The suction impeller of our window robot needs its front cover, the disc that closes the blades and forms the air's way in. It spins at 20,000 rpm.

Heights are above the glass, radii from the axis; the motor is on the upper side. The impeller is glass-filled PBT, 62 mm across. Its nine blades end at height 12.3, where they are about 1.1 mm thick. Seen from above, the middle of one blade passes through radius 14 at 0 degrees, 22 at 26 and 29.2 at 41, counted anticlockwise. The two parts are joined for good and then balanced by notching both rims.

Below you is a fixed plate, from 9 to 10.6, with a hole of radius 14. Your part should run in that hole with little leakage but never touch. Fixed legs stand outside radius 32.7. Yearly number: 50,000.

Welding asks for the same plastic as the impeller, so this too is glass-filled PBT, injection moulded.

The disc is 1.4 mm thick, from 11.3 to 12.7 mm, and 62 mm across like the impeller; its edge beyond the blades is stock for balancing. Nine curved grooves, 1.2 mm wide and 0.4 mm deep, take the blade ends. They place the shroud by themselves, and the ultrasonic weld is made in them. Flat floors against flat blade ends would have nothing to start the melt, and the weld would be weak and uneven. So each floor has a pointed ridge along its middle, 0.3 mm wide and 0.25 mm high; its melt fits into the gaps beside the blade. Until it melts, the blade ends still stand 0.15 mm deep in the grooves.

A neck reaches down to 9.5 mm into the fixed plate's hole. Its outer radius is 13.4 mm at most, which leaves a 0.6 mm gap. The disc stays 0.7 mm above the plate. Inside, the eye has a radius of 12 mm, and its upper edge is bevelled where the air turns outward.

Three pin gates on the neck's end fill the ring evenly, since an uneven one would cost more balancing. The mould parts at the welded face.

The part in build123d (millimetres):

```python
"""Impeller shroud."""

from math import cos, radians, sin
from build123d import *

DRAFT = 1.0
INLET_Z = 9.0
EYE_R = 12.0
IMPELLER_R = 31.0
SHROUD_Z = 11.3
DISC_T = 1.4
BLADE_SEAT = 0.4
RIDGE_W, RIDGE_H = 0.3, 0.25  # on each groove's floor, to start the weld
BLADES, BLADE_T, BLADE_ARC = 9, 1.3, [(14.0, 0), (22.0, 26), (29.2, 41)]  # radius and angle; the rims beyond the blades are stock for balancing


def polar(radius, angle):
    return radius * cos(radians(angle)), radius * sin(radians(angle))


def drafted(sketch, z0, z1, draft=DRAFT):
    """The sketch at z0, extruded to z1 and narrowing on the way."""
    faces, rise = [face if face.normal_at().Z > 0 else -face for face in sketch.faces()], (0, 0, abs(z1 - z0))
    prisms = Part([Solid.extrude_taper(face, rise, draft) if draft else Solid.extrude(face, rise) for face in faces])
    return Pos(0, 0, z0) * (prisms if z1 > z0 else prisms.mirror(Plane.XY))


def pocket(sketch, z0, z1, draft=DRAFT):
    add(drafted(sketch, z0, z1, draft), mode=Mode.SUBTRACT)


def turned(profile):
    """A solid of revolution about z from (radius, z) corners."""
    with BuildPart() as solid:
        with BuildSketch(Plane.XZ):
            Polygon(*profile, align=None)
        revolve(axis=Axis.Z)
    return solid.part


def vanes(arc, thickness, count):
    with BuildSketch() as outline:
        with BuildLine(mode=Mode.PRIVATE):
            spine = ThreePointArc(*[polar(*p) for p in arc])
        with PolarLocations(0, count):
            SlotArc(spine, thickness)
    return outline.sketch


def weld_ridge(arc, width, height):
    """A pointed ridge along the middle of a blade; it is this wide at z = 0, and its root goes deeper."""
    with BuildPart() as ridge:
        with BuildLine():
            spine = ThreePointArc(*[polar(*p) for p in arc])
        with BuildSketch(Plane(spine @ 0, x_dir=(0, 0, 1), z_dir=spine % 0)):
            Polygon((-height, -width), (height, 0), (-height, width), align=None)
        sweep()
    return ridge.part


top = SHROUD_Z + DISC_T
with BuildPart() as shroud:
    add(turned([(EYE_R, INLET_Z + 0.5), (EYE_R + DISC_T - 0.1, INLET_Z + 0.5), (EYE_R + DISC_T, SHROUD_Z), (IMPELLER_R, SHROUD_Z), (IMPELLER_R, top), (EYE_R + 0.6, top), (EYE_R + 0.05, top - 0.8)]))
    pocket(vanes(BLADE_ARC, BLADE_T - 0.1, BLADES), top, top - BLADE_SEAT, 0)
    floor_ridge = Pos(0, 0, top - BLADE_SEAT) * weld_ridge(BLADE_ARC, RIDGE_W, RIDGE_H)
    with PolarLocations(0, BLADES):
        add(floor_ridge)

result = shroud.part
```
